- Seals the air path between a fixed duct frame and a dust box that the user slides out and in.
- Datum: middle of the frame's opening, on the face toward the box.
- Both openings are 59 mm wide and 15.5 mm high, with 2 mm corners, and face each other.
- The box's front wall stops 4.2 mm from the frame at 13 mm above the datum and 4.5 mm at 13 mm below it, since it is drafted.
- The box moves square to the frame, and a hand latch holds it, so the seal should push back with a few newtons at most.
- The latch has 0.25 mm of play, so the box can rest that much farther from the frame.
- Suction inside: up to 4,500 Pa below the room.
- The box's flat face ends at a weld seam 13.7 mm above the datum. Chassis walls stand 39 mm to each side.
- Dust, hair, damp. Made 200,000 times a year.

A flat foam ring would have to be squeezed hard to cover the 0.3 mm of taper, and the latch would feel it. A lip only bends. I mould it in soft TPE, with a foot glued round the frame's opening and a lip that flares outward at 33 degrees.

It is 5 mm high when free, so a box pushed right home bends it by 0.5 mm at the lower edge and 0.8 at the upper. The lip is 1.2 mm thick.

The height allows for the latch's play. The lip pushes the box back by up to 0.25 mm, which leaves 0.25 mm of bend at the lower edge and 0.55 at the upper, and the latch feels only the push of these smaller bends. A lip of 4.75 mm would keep 0.3 mm at the upper edge and none at the lower, where it could leak.

The direction of the flare matters. Room air pushes on the outside of the lip and presses it toward the box, so stronger suction seals better. A lip that leaned inward would be lifted off. The tip lands about 5 mm outside the opening, on flat wall, and still below the box's seam. The gate is on the glued face, where its mark can't leak.

The model, in CadQuery:

```python
"""Throat gasket."""

import cadquery as cq

INLET_HALF, INLET_Z0, INLET_Z1 = 29.5, 27.5, 43
THROAT_LIP = 5  # free height; the latch's play takes 0.25 mm of its bend


def inlet_section(grow=0):
    return (
        cq.Sketch()
        .rect(2 * (INLET_HALF + grow), INLET_Z1 - INLET_Z0 + 2 * grow)
        .vertices()
        .fillet(2 + grow)
    )


def make_throat_gasket():
    """A soft lip that flares toward the box. It takes a few newtons to bend, and the suction presses it on.
    z = 0 is the glued face, z points to the box and y up. The middle of the opening is at y = 35.25."""
    middle = (INLET_Z0 + INLET_Z1) / 2
    base = cq.Workplane("XY", origin=(0, middle, 0))
    step = cq.Workplane("XY", origin=(0, middle, 1.5))

    lip = base.placeSketch(inlet_section(2.2)).extrude(THROAT_LIP, taper=-33)
    flare = step.placeSketch(inlet_section(1.7)).extrude(THROAT_LIP - 1.5, taper=-33)
    opening = base.placeSketch(inlet_section()).extrude(1.5)
    return lip.cut(flare).cut(opening)


result = make_throat_gasket()
```
